- Needed: 20 million a year. This is the cap that clamps a rubber stopper onto a glass vial for good and carries a plastic flip-off button.
- Datum: the glass rim. The glass flange is 13 mm across and 3.6 mm high. Its underside slopes 15 degrees down to a 10.5 mm neck.
- The stopper's flange on the rim is 12.5 mm across and 2.0 mm thick, and must be held at 1.6 mm.
- The capping head takes caps 13.4 mm inside and 6.3 mm deep, and rolls the skirt under.
- The button's lugs stand on a 6.9 mm circle and are spread to 7.8 mm under the cap's top. Its skirt, 13.95 mm inside, must slip over the cap.
- Opening pulls the lugs up with about 40 N. The cap must stay on, and the edge left bare must not snag a swab.
- Steam at 121 °C.

The cap has to fold once and stay folded, so I use thin aluminium, listed as 3003-H14 in place of the closure alloy 8011. It is blanked, drawn in two strokes, trimmed and pierced. A blank of about 23 mm for a 13.6 mm cup is a draw ratio of 1.7.

The sheet is 0.2 mm, which makes the cap 13.8 mm outside. A 0.3 mm sheet would make it 14.0 mm, and the button's skirt would bind on it. The top corner's inside radius is 0.6 mm, three thicknesses.

The opening is 7 mm, pierced after drawing so that it stays round. It gives the lugs 0.05 mm of play a side, and the spread feet 0.4 mm of metal to hold on to. The punch must enter from the top, so that its burr points down into the cap and can't snag a swab.

Crimped, the ceiling sits 1.6 mm above the rim. The skirt turns in round a 0.7 mm radius and lies along the 15 degree underside. It reaches 0.9 mm in from the flange's edge and stops 0.3 mm short of the neck.

The part in CadQuery (millimetres):

```python
"""Shell. The ceiling is z = 0. The crimp folds the end of the skirt flat against the glass flange's underside."""

from math import cos, radians, sin, tan
import cadquery as cq

VIAL_H = 43.5
FLANGE_D = 13
FLANGE_H = 3.6
FLANGE_SLOPE = 15
HEAD_T = 2
SQUEEZE = 0.4
SHELL_D, SHELL_DEPTH, SHEET_T = 13.4, 6.3, 0.2  # ISO 8362-6 crimp 13 cap: its inside before crimping
SHELL_R, FOLD_R = 0.6, 0.7  # inside the top's corner and the crimp's fold
OPENING_D = 7  # central opening that bares the needle target
CEILING_Z = VIAL_H + HEAD_T - SQUEEZE


def rise(run, angle):
    return run * tan(radians(angle))


def section(corners):
    """A half section through corners (r, z) or, rounded, (r, z, radius)."""
    points = [corner[:2] for corner in corners]
    sketch = cq.Sketch().polygon([*points, points[0]])
    for r, z, radius in (corner for corner in corners if len(corner) == 3):
        sketch = sketch.reset().vertices(cq.selectors.NearestToPointSelector((r, z, 0))).fillet(radius)
    return sketch.reset()


crimped = True

inner, outer = SHELL_D / 2, SHELL_D / 2 + SHEET_T
if crimped:
    c, s, bend = cos(radians(FLANGE_SLOPE)), sin(radians(FLANGE_SLOPE)), 90 - FLANGE_SLOPE
    knee_z = VIAL_H - FLANGE_H - CEILING_Z + rise(inner - FLANGE_D / 2, FLANGE_SLOPE)
    fold = SHELL_DEPTH + knee_z + 2 * rise(FOLD_R, bend / 2) - radians(bend) * (FOLD_R + SHEET_T / 2)
    tip_r, tip_z = inner - fold * c, knee_z - fold * s
    foot = [(outer, knee_z - rise(SHEET_T, bend / 2), FOLD_R + SHEET_T),
            (tip_r + SHEET_T * s, tip_z - SHEET_T * c), (tip_r, tip_z), (inner, knee_z, FOLD_R)]
else:
    foot = [(outer, -SHELL_DEPTH), (inner, -SHELL_DEPTH)]

profile = section([(OPENING_D / 2, SHEET_T), (outer, SHEET_T, SHELL_R + SHEET_T), *foot,
                   (inner, 0, SHELL_R), (OPENING_D / 2, 0)])
result = cq.Workplane("XZ").placeSketch(profile).revolve(360, (0, 0, 0), (0, 1, 0))
```
